This piece joins a window air conditioner's cabinet to the sash and guides two sliding side frames. Datum: the cabinet's flat top, 424 mm wide, and the plane of the frames' front faces.

- Cabinet: three 3.2 mm holes for 4.2 mm tapping screws with 8 mm heads, 28 mm behind the datum plane, at the centre and 190 mm to each side.
- Frames: each upper leg is a 3 mm plate with its top edge 24 mm above the cabinet and a 0.8 mm bead on its front. Behind the plate a flange runs back, its top 15 mm up. Lugs on the legs reach down to 1.8 mm above the cabinet and stop against the screw heads.
- Sash: it comes down behind this piece, rests on the flanges and pushes toward the room with up to 100 N.

The frames must slide freely but not lift out or tip. Rain reaches it. We need 200,000 a year.

The section is the same from end to end, so I roll form it from 1 mm galvanised steel, cut it at 424 mm and powder coat it. A foot lies on the cabinet, reaches 36 mm back and passes under the frames' lugs with 0.8 mm to spare. An upright rises 31 mm in front of the legs. The top turns back over them, and a lip comes down behind.

Inside, the slot is 4.4 mm wide for a leg of 3.8 mm with its bead, so there is 0.3 mm on each side. The lip ends 0.6 mm above the flanges and laps the leg's top edge by 8.4 mm, which keeps the frame from tipping out.

With the sash's 100 N at the top edge, the upright bends at its foot: 100 × 30 / (424 × 1² / 6) = 42 MPa, low for this steel. Three 4.8 mm holes clear the screws.

The model, in CadQuery:

```python
"""Top rail. The sash closes behind it. Its return lip guides the frames' upper legs."""

import cadquery as cq

PLAY = 0.3
STEEL = 1
HEAD_D = 8
CLEAR = 4.8
CAB_W = 424
CAB_TOP = 303
RAIL_TOP = 334
FRAME_X = 273.5
STEP_Z = 318
BEAD_H = 0.8
FRAME_T = 3
RAIL_FOOT = 36
WINDOWS = (533, 889)  # narrowest and widest opening
SLIDE = [w / 2 - FRAME_X for w in WINDOWS]
RAIL_SCREW_Y, LUG_T = 28, 4
RAIL_SCREW_XS = [s * (SLIDE[1] - SLIDE[0] + HEAD_D + LUG_T) for s in (-1, 0, 1)]  # their heads stop the frames

# inner faces of the folded sheet
fore, aft, top = -BEAD_H - PLAY, FRAME_T + PLAY, RAIL_TOP - CAB_TOP - STEEL
lip = STEP_Z + 2 * PLAY - CAB_TOP
inner = [(aft, top), (fore, top), (fore, STEEL)]
outer = [(fore - STEEL, 0), (fore - STEEL, top + STEEL), (aft + STEEL, top + STEEL)]
outline = [(RAIL_FOOT, 0), *outer, (aft + STEEL, lip), (aft, lip), *inner, (RAIL_FOOT, STEEL)]

bends = [cq.selectors.NearestToPointSelector((0, y, z)) for y, z in inner]

rail = (
    cq.Workplane("YZ")
    .polyline(outline)
    .close()
    .extrude(CAB_W / 2, both=True)
    .edges("|X")
    .edges(bends[0] + bends[1] + bends[2])
    .fillet(STEEL)
    .edges("|X and (<Y or >Z)")
    .fillet(2 * STEEL)
)

screw_holes = (
    cq.Workplane("XY")
    .pushPoints([(x, RAIL_SCREW_Y) for x in RAIL_SCREW_XS])
    .circle(CLEAR / 2)
    .extrude(2 * STEEL, both=True)
)

result = rail.cut(screw_holes)
```
